A lifting belt, 250 mm wide, winds onto a drum at hand height with up to 3 kN. Guard it to ISO 13857: your part, plus a clear cover below and in front.

Origin: the shaft's middle; x along it, y rearward along the belt, z up. The belt leaves the coil's top toward -y. Coil radius 30 to 38.5, and 43.6 over the edges of a flat clamp bar. The shaft is 25 thick; its bearings, and the struts in front that carry them, leave x ±175 free.

Two hangers end at z 48, centred on x ±147, y -46. Each has M6 threads 10 before and behind its centre, and a 3 mm pin 6 to the right, standing out 3. They may be 1 out. The cover's four M6 fixings: x ±115, z 28 on a rear face at y 48; and x ±145, y -138, hung from above.

It must come off rearward, belt and shaft staying put. 30 a year.

I fold a roof with two end walls from 2 mm S235. The roof's underside is at z 46, so the clamp bar passes 2.4 below it. The walls stand at x ±172, 3 inside the struts.

The belt needs a way out. Cover and roof form a mouth 20 high at y -160. The wedge between belt and coil narrows to 25 mm at 36 from the axis, so 124 are left; the standard asks 120 for a slot of 20. But when an edge of the clamp bar comes up in front of a full coil, 43.6 out, the wedge is that narrow at 41.5 already, and only 118.5 are left: a miss. The mouth must move out 6, to y -166, on roof, end walls and cover alike; that leaves 124.5.

The slots for the shaft are 33 high and open toward the front, so the guard sinks 3 off the pins, with 1 left over the shaft, and slides out rearward. Turn the clamp bar away from the roof first: on top of a full coil it is 0.6 in the way. The bearings and struts shut the slots from outside.

A round hole and a short slot fit the two pins and always bring the guard back to the same place. The screw holes are 8, under large washers, for hangers that are 1 out. A rear flange and holes in the roof take the cover's fixings, and the front edge is turned up 20 to stiffen it.

The model, in CadQuery:

```python
"""Winch guard."""

import math
import cadquery as cq

CLINCH_HOLE = 8.7  # for an M6 self-clinching nut
BEND_R = {2: 2, 3: 3, 4: 4, 5: 6, 6: 8}  # inside radius for each sheet


def sin(degrees):
    return math.sin(math.radians(degrees))


def cos(degrees):
    return math.cos(math.radians(degrees))


TUBE = 40
BOOM_TO = cq.Vector(0, -1615, 1185)
REAR_TIE = (60, 120, 5)
STRUT_HEAD_Y = -1651
CROSSBAR_Y = -1780
CROSSBAR_Z = 817
WINCH_Z = 1028
CURTAIN_SLOPE, WINCH_GUARD_R, WINCH_GUARD_X, WINCH_SLOT = 21, 48, 172, 33  # the plummer blocks and the struts shut the slots for the shaft
THROAT_Y, THROAT_H, THROAT_RISE, THROAT_LIP = -160, 20, 60, 20  # ISO 13857: a slot of 20 must lie 120 or more from the nip; past the clamp bar's edge it lies 118.5, so THROAT_Y must become -166
WINCH_FLANGE_X = 132
WINCH_FLANGE_H = 36
WINCH_GUARD_HOLE = 8
WINCH_NUT_AT, THROAT_POST_AT = (115, 28), (145, -138)  # the cover's screws: x and z in the rear flange, x and y in the throat
HANGER_X = 147
HANGER_TAPS = (-10, 10)
GUARD_PIN_D = 3
GUARD_PIN_X = 6
SKIN = 2
UCP205_HUB = 36.5  # insert bearing unit

REAR_TIE_Y = BOOM_TO.y - REAR_TIE[0] / 2
STRUT_FOOT = cq.Vector(0, CROSSBAR_Y, CROSSBAR_Z + TUBE / 2)
STRUT_HEAD = cq.Vector(0, STRUT_HEAD_Y, BOOM_TO.z - REAR_TIE[1] / 2)
STRUT_WAY = (STRUT_HEAD - STRUT_FOOT).normalized()
STRUT_BACK = STRUT_WAY.cross(cq.Vector(1, 0, 0))
WINCH_STANDOFF = TUBE / 2 + UCP205_HUB
WINCH_ON_STRUT = STRUT_FOOT + STRUT_WAY * round((WINCH_Z - STRUT_BACK.z * WINCH_STANDOFF - STRUT_FOOT.z) / STRUT_WAY.z)
WINCH = WINCH_ON_STRUT + STRUT_BACK * WINCH_STANDOFF
WINCH_GUARD = cq.Plane(origin=WINCH, xDir=(1, 0, 0), normal=(0, sin(CURTAIN_SLOPE), cos(CURTAIN_SLOPE)))
THROAT_Z = WINCH_GUARD_R - SKIN - THROAT_H
HANGER_HEAD = cq.Vector(0, REAR_TIE_Y, STRUT_HEAD.z)
HANGER_Y = WINCH_GUARD.toLocalCoords(HANGER_HEAD).y


def both(half):
    return -half, half


def corners(body, points):
    """The edges along x at the given points of y and z."""
    return body.edges("|X").filter(
        lambda e: any(math.hypot(e.Center().y - y, e.Center().z - z) < 0.01 for y, z in points)
    )


HANGER_BOLTS = [(x, HANGER_Y + y) for x in both(HANGER_X) for y in HANGER_TAPS]
WINCH_NUTS = [(x, WINCH_NUT_AT[1]) for x in both(WINCH_NUT_AT[0])]
THROAT_POSTS = [(x, THROAT_POST_AT[1]) for x in both(THROAT_POST_AT[0])]


def under_throat(z):
    """A point of the winch cover's front wall, which rises from under the coil to the throat."""
    return -(WINCH_GUARD_R + z * cos(THROAT_RISE)) / sin(THROAT_RISE), z


top, bend, slot = WINCH_GUARD_R, BEND_R[SKIN] + SKIN, WINCH_SLOT / 2
lip, pin_hole = THROAT_Y - bend - SKIN, GUARD_PIN_D + 0.4

# top and sides, bent from one sheet
cover = (
    cq.Workplane("XY", origin=(0, THROAT_Y, -2 * top))
    .box(2 * WINCH_GUARD_X, top - THROAT_Y, 3 * top, centered=(True, False, False))
    .edges("|Y and >Z")
    .fillet(bend)
    .faces("|Y or <Z")
    .shell(-SKIN)
)

# outline of the sides, round the coil and open for the shaft
side = (
    cq.Workplane("YZ", origin=(-WINCH_GUARD_X, 0, 0))
    .moveTo(top, top)
    .lineTo(top, 0)
    .threePointArc((0, -top), (-top * sin(THROAT_RISE), -top * cos(THROAT_RISE)))
    .lineTo(*under_throat(-slot))
    .lineTo(0, -slot)
    .threePointArc((slot, 0), (0, slot))
    .lineTo(*under_throat(slot))
    .lineTo(*under_throat(THROAT_Z))
    .lineTo(THROAT_Y, THROAT_Z)
    .lineTo(THROAT_Y, top)
    .close()
    .extrude(2 * WINCH_GUARD_X)
)
side = corners(side, [under_throat(-slot), under_throat(slot), (THROAT_Y, THROAT_Z)]).fillet(2)
side = corners(side, [under_throat(THROAT_Z)]).fillet(bend)
cover = cover.intersect(side)

# bend reliefs
reliefs = cq.Workplane("XY", origin=(0, top - bend - SKIN, 0)).box(
    2 * (WINCH_FLANGE_X + SKIN), bend + SKIN, top, centered=(True, False, False)
)
cover = cover.cut(reliefs)

# rear flange and throat lip
flange = (
    cq.Workplane("YZ", origin=(-WINCH_FLANGE_X, 0, 0))
    .polyline(
        [
            (top, top - WINCH_FLANGE_H),
            (top, top),
            (lip + SKIN, top),
            (lip + SKIN, top + THROAT_LIP - SKIN),
            (lip, top + THROAT_LIP - SKIN),
            (lip, top - SKIN),
            (top - SKIN, top - SKIN),
            (top - SKIN, top - WINCH_FLANGE_H),
        ]
    )
    .close()
    .extrude(2 * WINCH_FLANGE_X)
)
flange = corners(flange, [(top, top), (lip, top - SKIN)]).fillet(bend)
flange = corners(flange, [(lip + SKIN, top), (top - SKIN, top - SKIN)]).fillet(BEND_R[SKIN])
cover = cover.union(flange)

# holes in the top: guard pins, hanger bolts and throat posts
cover = (
    cover.copyWorkplane(cq.Workplane("XY", origin=(0, 0, top)))
    .pushPoints([(GUARD_PIN_X - HANGER_X, HANGER_Y)])
    .circle(pin_hole / 2)
    .cutBlind(-SKIN)
    .pushPoints([(GUARD_PIN_X + HANGER_X, HANGER_Y)])
    .slot2D(WINCH_GUARD_HOLE - 6 + pin_hole, pin_hole)
    .cutBlind(-SKIN)
    .pushPoints(HANGER_BOLTS)
    .circle(WINCH_GUARD_HOLE / 2)
    .cutBlind(-SKIN)
    .pushPoints(THROAT_POSTS)
    .circle(CLINCH_HOLE / 2)
    .cutBlind(-SKIN)
)

# nuts in the rear flange
cover = (
    cover.copyWorkplane(cq.Workplane("XZ", origin=(0, top, 0)))
    .pushPoints(WINCH_NUTS)
    .circle(CLINCH_HOLE / 2)
    .cutBlind(SKIN)
)

result = cover
```
